This screw drives the two jaws of a self-centering vise equally, towards or away from the middle. Positions are along its axis from the vise's centre. The jaws have threaded lugs, Tr20 x 4 with 16 mm bores, left-hand at the crank end and right-hand at the other; they are screwed on from the ends and work between 1 and 100 mm out. Two iron end plates have 12 mm bores, thrust faces at 101 and outer faces at 110. A crank with a 10.2 mm square socket sits from 115 to 136.5 and slips off. The hand pulls up to 350 N at 92 mm radius, 180 mm from the centre, and the jaws then stretch the screw with 9.1 kN. It lies open to chips and coolant. The maker has no thread grinder. Quantity: 1,500 a year.

I start at the drive square, the weakest place. At its inner end the 350 N pull acts 64.5 mm further out and turns with 32 N m. Counting only the 10 mm circle inside the square, that is 230 MPa of bending and 164 of shear, about 365 combined. Plain C45 bar has no margin there, so the screw is 42CrMo4.

It is turned from bar on a centre, both threads timed to each other. Nitriding hardens it with little distortion, so the threads need no grinding.

A neck 15 across and 16 long between the threads lets the tool run out; 9.1 kN puts 51 MPa of tension in it. The thrust collars are 15.4 across, so the lugs' 16 mm bores pass over them. The journals are 11.96 for a free fit. A 0.3 mm relief with rounded corners beside each collar gives the grinding wheel room to run out.

CAD program (CadQuery, mm):

```python
"""Lead screw."""

from math import radians, tan
import cadquery as cq

PLAY = 0.04  # running fits
BODY_L = 200
PLATE_T = 10
RECESS_DEPTH = 1
THREAD_D, LEAD, THREAD_ANGLE = 20, 4, 30
ROOT_D = 15.5
GROOVE_TIP = 1.4
NECK_D, NECK_L = 15, 16
JOURNAL_D, END_CHAMFER = 12, 0.8
SQUARE, SQUARE_CHAMFER = 10, 1.5
COLLAR_D, COLLAR_L = 15.4, 2  # plain, nitrided thrust collars, over which the jaws' threads pass
CENTRE_D = 4  # mouth of the 60 degree centre holes
RELIEF_L, RELIEF_DEPTH, RELIEF_R = 2, 0.3, 0.4  # run-out for the grinding wheel at each collar
END_FLOAT = 0.02
SHOULDER_Y = BODY_L / 2 + RECESS_DEPTH - END_FLOAT / 2
ARM_Y = 130
ARM_T = 6.5
HUB_L = 15
SOCKET_MOUTH_D = 13
SCREW_REAR, SCREW_FRONT = -BODY_L / 2 - PLATE_T, ARM_Y + ARM_T
SQUARE_L = HUB_L + ARM_T - (SOCKET_MOUTH_D - JOURNAL_D + PLAY) / 2  # its shoulder meets the socket's countersink


def thread_turn(floor_d, mouth_d, left):
    """One turn of a trapezoidal groove about Z, starting on +X."""
    half = GROOVE_TIP / 2 + abs(mouth_d - floor_d) / 2 * tan(radians(THREAD_ANGLE / 2))
    path = cq.Wire.makeHelix(LEAD, LEAD, floor_d / 2, lefthand=left)
    return (
        cq.Workplane("XZ")
        .polyline([(floor_d / 2, -GROOVE_TIP / 2), (mouth_d / 2, -half), (mouth_d / 2, half), (floor_d / 2, GROOVE_TIP / 2)])
        .close()
        .sweep(cq.Workplane(obj=path), isFrenet=True)
    )


def half_profile(end, tip, lead_in):
    """(radius, z) from the neck to one end of the lead screw."""
    r, neck_r, collar_r, journal_r, collar_y = THREAD_D / 2, NECK_D / 2, COLLAR_D / 2, (JOURNAL_D - PLAY) / 2, SHOULDER_Y - COLLAR_L
    points = [(neck_r, NECK_L / 2), (r, NECK_L / 2 + r - neck_r), (r, collar_y - r + collar_r), (collar_r, collar_y), (collar_r, SHOULDER_Y),
              (journal_r - RELIEF_DEPTH, SHOULDER_Y), (journal_r - RELIEF_DEPTH, SHOULDER_Y + RELIEF_L / 2), (journal_r, SHOULDER_Y + RELIEF_L),
              (journal_r, abs(tip) - lead_in), (journal_r - lead_in, abs(tip)), (CENTRE_D / 2, abs(tip)), (0, abs(tip) - CENTRE_D / 2 / tan(radians(30)))]
    return [(radius, end * z) for radius, z in points]


points = half_profile(-1, SCREW_REAR, END_CHAMFER)[::-1] + half_profile(1, SCREW_FRONT, SQUARE_CHAMFER)
profile = (
    cq.Sketch()
    .polygon(points + points[:1])
    .vertices()
    .filter(lambda v: abs(abs(v.Center().y) - SHOULDER_Y) < 0.1 and v.Center().x < JOURNAL_D / 2)
    .fillet(RELIEF_R)
    .reset()
)
screw = cq.Workplane("XZ").placeSketch(profile).revolve(360, (0, 0, 0), (0, 1, 0))

for end in (-1, 1):
    turn = thread_turn(ROOT_D, THREAD_D + 0.5, left=end > 0)
    turns = (
        cq.Workplane("XY")
        .pushPoints([(0, 0, end * (i + 0.5) * LEAD - LEAD / 2) for i in range(1, BODY_L // 2 // LEAD + 1)])
        .eachpoint(turn.val())
    )
    screw = screw.cut(turns)

around_square = (
    cq.Workplane("XY", origin=(0, 0, SCREW_FRONT))
    .circle(THREAD_D / 2)
    .rect(SQUARE, SQUARE)
    .extrude(-SQUARE_L)
)
screw = screw.cut(around_square)

result = screw
```
